A drone's camera head is a sealed plastic box that tilts. Its rear lid must carry the zoom camera and get rid of the heat from everything inside. Datum: the tilt axis on the centre plane, x across, z up, in mm.
- The box's rear edge has straight sides at x ±52, a bottom at z −76 with R19 corners, and a round top of R52 about z 32. The lid rests 49 behind the axis on the screws' pads, and squeezes a gasket 3 wide along its edge.
- Six M3 screws hold it: x ±30, z −69; x ±42, z −6; x ±42, z 48.
- Camera, 255 g: four M3 screws at x ±18, z 10 and 54. A processor and an inertial unit are bonded below it.
- Heat: 13 W in all; outside air flows past in flight.
- Nothing may reach further than 108 from the tilt axis, or it hits the arm above.
- 60 a year, in rain and sun.

The plastic box keeps its heat in, so the lid has to be the radiator. It is milled from 6061-T6 in one piece with its fins, so no joint lies in the way of the heat, and it is anodised black to radiate better.

The base is 2 mm thick and has the box's outline. The fins stand 14 mm high, and the swing limits them: their top corner lies 65 mm behind and 84 mm above the axis, a radius of 106 mm where 108 is free.

Nine fins, 1.2 mm thick, stand 12 mm apart from x = −48 to 48. All the screws, at 18, 30 and 42 mm, then fall midway between two fins, where head and key have room.

The ten screw holes lie inside the gasket, and rain would creep in under bare heads. So each screw is set with neutral silicone sealant under its head, and with fresh sealant whenever it has been out.

Fins and base offer about 0.052 m². At a modest 12 W/m²K, 13 W warms the lid by 13 / (0.052 × 12) = 21 K in the shade. Full sun square on the black lid adds up to 0.9 × 1000 W/m² × 0.015 m² = 14 W, which makes it 27 / (0.052 × 12) = 43 K. Both are to be tested in flight. If the sun makes the camera too hot, the lid must be anodised uncoloured: it then radiates nearly as well, and takes up about half as much sun.

The model, in CadQuery:

```python
"""Head lid. Shuts the head. The zoom camera, the video processor and the inertial unit sit on its inside, and its fins give their heat to the air. Laid flat: y points up from the tilt axis, and z to the rear from the lid's inner face."""

import cadquery as cq

THIN = 2
HEAD_HALF = 52
HEAD_BOTTOM = -76
HEAD_FINS_X = range(-48, 49, 12)
HEAD_FIN_T = 1.2
HEAD_FIN_H = 14
LENS_Z = 32
HEAD_SCREWS = [(side * x, z) for side in (1, -1) for x, z in ((30, -69), (42, -6), (42, 48))]
CAMERA_SCREWS = [(x * 18, LENS_Z + z * 22) for x in (1, -1) for z in (1, -1)]


def head_outline(length):
    """The camera head from the front: round over the main lens, square below it."""
    return (
        cq.Workplane("XY")
        .moveTo(-HEAD_HALF, LENS_Z)
        .lineTo(-HEAD_HALF, HEAD_BOTTOM)
        .lineTo(HEAD_HALF, HEAD_BOTTOM)
        .lineTo(HEAD_HALF, LENS_Z)
        .threePointArc((0, LENS_Z + HEAD_HALF), (-HEAD_HALF, LENS_Z))
        .close()
        .extrude(length)
        .edges("|Z and <Y")
        .fillet(19)
    )


plate_and_fins = (
    cq.Workplane("XY")
    .rect(200, 200)
    .extrude(THIN)
    .copyWorkplane(cq.Workplane("XY"))
    .pushPoints([(x, 0) for x in HEAD_FINS_X])
    .rect(HEAD_FIN_T, 200)
    .extrude(THIN + HEAD_FIN_H)
)
screw_holes = (
    cq.Workplane("XY")
    .pushPoints(HEAD_SCREWS + CAMERA_SCREWS)
    .circle(3.4 / 2)
    .extrude(THIN)
)

lid = head_outline(THIN + HEAD_FIN_H).intersect(plate_and_fins)
lid = lid.cut(screw_holes)  # inside the gasket: each screw is set with sealant under its head

result = lid
```
